- Closes the output carrier of a robot reducer on the input side. Datum: its face to the gears, z = 0, with +z away from them.
- Six hollow pins on a 68.5 mm circle, heads 10.984 mm, end at z = 6.
- M6 x 55 screws (heads 10 x 6 mm) pass through plate and pins. Their threads start at z = -34.5 and need 8 mm of engagement. Pull: 14 kN each.
- 27 balls of 8 mm on a 95 mm circle at z = 7 push inward and in +z at 40°.
- Ball bearing 47 x 12 mm between z = 1.5 and 13.5, kept in by a circlip 47 x 1.75 above it.
- A gear hub of 25 mm stands on the axis from z = 16. Outside 30 mm across, the room is free up to z = 20.
- The plate must come off for service with a puller.
- 735 N m in an emergency stop, shared with the other carrier half.
- 3,000 a year.

The balls run directly on this plate, so it is forged in 16MnCr5, turned and drilled, then case hardened and ground at the race, the bearing's seat and the pin seats. Hardening moves a plate of this size by some hundredths, and an H5 pin seat has only 0.008 mm to give, so the seats are left undersize until then. The core stays tough under the screws.

The plate is 14.5 mm thick. Screw heads sit 2 mm deep at z = 12.5, which gives the 8 mm of thread asked for and leaves 6.5 mm of steel over each pin.

The bearing's circlip reaches z = 15.25, above the plate's face. A central boss, 56 mm across and 17.8 mm high, carries the groove and leaves 2.5 mm of steel beyond it. At 56 mm it stays 1 mm clear of the screw seats.

The race is cut into the 93 mm rim, open towards the gears, so that the plate lowers into a row of balls already in place. The pin seats are 11 mm H5, slightly larger than the heads, so the plate can't push the pins aside.

Three M6 threads between the screws take a puller.

The part in build123d (millimetres):

```python
"""Carrier plate."""

from math import acos, cos, radians, sin, sqrt, tan
from build123d import *

EDGE = 0.5                  # usual chamfer
SMALL_EDGE = 0.3
ROOT = 0.5                  # radius in a turned corner
DRILL_POINT = 140
M6 = (6, 1)
M6_CLEAR = 6.6
DISC_T = 10
SPACER_T = 2
END_PLAY = 0.2              # of discs and spacer together
GEAR_W = 2 * DISC_T + SPACER_T + END_PLAY
GEAR_TOP = 55
GEAR_MID = GEAR_TOP - GEAR_W / 2
BALL_D, BALL_CIRCLE, BALL_Z = 8, 95, 7          # BALL_Z: from the gear space
RACE_R, CONTACT_ANGLE = 4.15, 40
RACE_DR = (RACE_R - BALL_D / 2) * cos(radians(CONTACT_ANGLE))
RACE_DZ = (RACE_R - BALL_D / 2) * sin(radians(CONTACT_ANGLE))
CARRIER_D = 93
CARRIER_PINS, CARRIER_CIRCLE = 6, 68.5
PIN_D = 11
PLATE_SEAT = 6              # depth of a pin in the plate
PLATE_T, PLATE_RIM_H, PLATE_RIM_BORE, PLATE_EDGE = 14.5, 0.3, 85.5, 0.8
BOSS_D, BOSS_H, BOSS_MOUTH = 56, 17.8, 1
HEAD_SEAT_D, HEAD_SEAT = 10.5, 2
PULLERS, PULLER_CIRCLE, PULLER_ANGLE = 3, 66.5, 30
PULLER_BORE, PULLER_DEPTH = 8.5, 3.5
BEARING_D = 47
BEARING_W = 12
SEAT_D = BEARING_D - 0.01                       # tolerance M6: tight, as the load goes round with the eccentrics
CLIP_T, CLIP_GROOVE_D, CLIP_GROOVE_W = 1.75, 49.5, 1.85
WASHER_T = 1.5
BEARING_Z = GEAR_W / 2 + WASHER_T               # from the middle of the gear space
UPPER_CLIP_Z = GEAR_MID + BEARING_Z + BEARING_W
UP = (Align.CENTER, Align.CENTER, Align.MIN)
DOWN = (Align.CENTER, Align.CENTER, Align.MAX)


def trace(corners):
    """Lines and arcs through corners (r, z). "C" and a size chamfers a corner, "R" rounds it, and "arc" reaches it on a curve.
    Gives (r, z, radius) for each end; the radius is 0 on a line and positive where the arc turns left."""
    path = []
    for k, (r, z, *how) in enumerate(corners):
        if not how or how[0] == "arc":
            path.append((r, z, how[1] if how else 0))
            continue
        here = Vector(r, z)
        back, on = ((Vector(*corners[i % len(corners)][:2]) - here).normalized() for i in (k - 1, k + 1))
        rounded = how[0] == "R"
        reach = how[1] / tan(acos(back.dot(on)) / 2) if rounded else how[1]
        a, b = here + back * reach, here + on * reach
        path += [(a.X, a.Y, 0), (b.X, b.Y, (how[1] if on.cross(back).Z > 0 else -how[1]) if rounded else 0)]
    return path


def section(corners):
    """Half the section of a round piece, as a sketch to revolve about z."""
    path = trace(corners)
    with BuildSketch(Plane.XZ) as half:
        with BuildLine():
            for (*a, _), (*b, radius) in zip(path[-1:] + path, path):
                if radius:
                    RadiusArc(tuple(a), tuple(b), -radius)
                else:
                    Line(tuple(a), tuple(b))
        make_face()
    return half.sketch


def pin_seat(depth):
    """The flat-bottomed seat of a carrier pin, as a tool to subtract."""
    r = PIN_D / 2
    with BuildPart() as seat:
        revolve(section([(0, 0), (0, -depth), (r, -depth, "R", ROOT), (r, -SMALL_EDGE), (r + SMALL_EDGE, 0)]), Axis.Z)
    return seat.part


def inner_race(z0, way, stock=0):
    """From the carrier's face at z0 along the race to its shoulder; way is 1 upward and -1 downward."""
    r, z, radius = BALL_CIRCLE / 2 + RACE_DR, BALL_Z - RACE_DZ, RACE_R - stock
    rise = sqrt(radius ** 2 - (r - CARRIER_D / 2) ** 2)
    return (r - radius, z0), (r - radius, z0 + way * z), (CARRIER_D / 2, z0 + way * (z + rise)), radius


def plate_outside(stock=0):
    face, bottom, shoulder, radius = inner_race(0, 1, stock)
    top = PLATE_T + PLATE_RIM_H
    return [(*face, "C", EDGE), bottom, (*shoulder, "arc", -radius), (CARRIER_D / 2, top, "C", PLATE_EDGE), (PLATE_RIM_BORE / 2, top),
            (PLATE_RIM_BORE / 2 - sqrt(ROOT ** 2 - (ROOT - PLATE_RIM_H) ** 2), PLATE_T, "arc", -ROOT),
            (BOSS_D / 2, PLATE_T, "R", ROOT), (BOSS_D / 2, BOSS_H, "C", PLATE_EDGE)]


PLATE_INSIDE = [(SEAT_D / 2, BOSS_H, "C", BOSS_MOUTH), (SEAT_D / 2, 0, "C", EDGE)]
PLATE_GROOVE = UPPER_CLIP_Z + CLIP_T - CLIP_GROOVE_W - GEAR_TOP

with BuildPart() as plate:
    revolve(section(plate_outside() + PLATE_INSIDE), Axis.Z)
    with Locations((0, 0, PLATE_GROOVE)):
        Cylinder(CLIP_GROOVE_D / 2, CLIP_GROOVE_W, align=UP, mode=Mode.SUBTRACT)
    with Locations((0, 0, PLATE_T)), PolarLocations(CARRIER_CIRCLE / 2, CARRIER_PINS):
        CounterBoreHole(M6_CLEAR / 2, HEAD_SEAT_D / 2, HEAD_SEAT, PLATE_T)
    with PolarLocations(CARRIER_CIRCLE / 2, CARRIER_PINS):  # the pins' seats
        add(pin_seat(PLATE_SEAT), rotation=(180, 0, 0), mode=Mode.SUBTRACT)
    with Locations((0, 0, PLATE_T)), PolarLocations(PULLER_CIRCLE / 2, PULLERS, PULLER_ANGLE):
        Cylinder(PULLER_BORE / 2, PULLER_DEPTH, align=DOWN, mode=Mode.SUBTRACT)
        with Locations((0, 0, -PULLER_DEPTH)):
            CounterSinkHole(M6[0] / 2, PULLER_BORE / 2, PLATE_T, DRILL_POINT)

result = plate.part
```
